Belt tension in this drive is set by sliding the motor 0.9 mm each way from its middle position, against a pull of 160 N. Design the adjuster that pushes it. It pivots in a blind hole, 6 in diameter and 5 deep, in the mounting face, which is the datum. The motor's flange stands on that face, 13 thick, and shows the adjuster a flat corner 6.4 wide, which lies 4.2 from the hole's axis in the middle position, with its centre 2 to one side. A 1.5 mm strap with a 4.4 mm notch lies on the face and must both keep the adjuster in and clamp it. A fitter turns it from behind with a screwdriver, with the drive closed. The motor's own screws hold the final setting. One goes into each of 1,000 drives a year.

An eccentric gives the whole 1.8 mm of travel in half a turn. With the flat 4.2 mm away in the middle position, the head is 8.4 mm in diameter, set 0.9 mm off the pivot.

The pivot is 5.96 mm and stands 0.05 mm proud of its hole, so the strap presses on its shoulder and clamps it against the bottom. Above it a 4 mm neck, 1.6 high, makes room for the 1.5 mm strap, and the larger head cannot pass the notch.

The head is 4.5 mm high, with a 1 mm screwdriver slot. With 160 N at mid-height, the neck's root sees 160 × 3.85 / 6.28 = 98 MPa, which 303 stainless carries easily. Pivot and neck are turned from bar; the offset head and the slot are milled.

The part in CadQuery (millimetres):

```python
"""Tension cam. A journal, a neck for the strap, and an eccentric head with a screwdriver slot.

The journal's front end stands on the bottom of its hole at z = 0. The mounting face is at z = -5, and the head points to -Z.
"""

import cadquery as cq

LEAD = 0.3
SLIP = 0.04
THROW = 0.9
CAM_D, CAM_H, CAM_SLOT, CAM_SLOT_DEPTH = 8.4, 4.5, 1, 1.2
CAM_JOURNAL_D, CAM_DEPTH, CAM_PROUD, CAM_NECK_D, CAM_NECK_L = 6, 5, 0.05, 4, 1.6

CAM_NECK_Z = -CAM_DEPTH - CAM_PROUD
CAM_HEAD_Z = CAM_NECK_Z - CAM_NECK_L
CAM_SHANK = [
    (CAM_JOURNAL_D - SLIP - 2 * LEAD, 0),
    (CAM_JOURNAL_D - SLIP, -LEAD),
    (CAM_JOURNAL_D - SLIP, CAM_NECK_Z),
    (CAM_NECK_D, CAM_NECK_Z),
    (CAM_NECK_D, CAM_HEAD_Z),
]

shank = (
    cq.Workplane("XZ")
    .polyline([(0, 0), *[(d / 2, z) for d, z in CAM_SHANK], (0, CAM_HEAD_Z)])
    .close()
    .revolve(360, (0, 0, 0), (0, 1, 0))
)

cam_head = (
    cq.Workplane("XY", origin=(0, THROW, CAM_HEAD_Z))
    .circle(CAM_D / 2)
    .extrude(-CAM_H)
    .faces("<Z")
    .edges()
    .chamfer(LEAD)
)

slot = cq.Workplane("XY", origin=(0, 0, CAM_HEAD_Z - CAM_H)).box(
    CAM_SLOT, 2 * CAM_D, CAM_SLOT_DEPTH, centered=(True, True, False)
)

result = shank.union(cam_head).cut(slot)
```
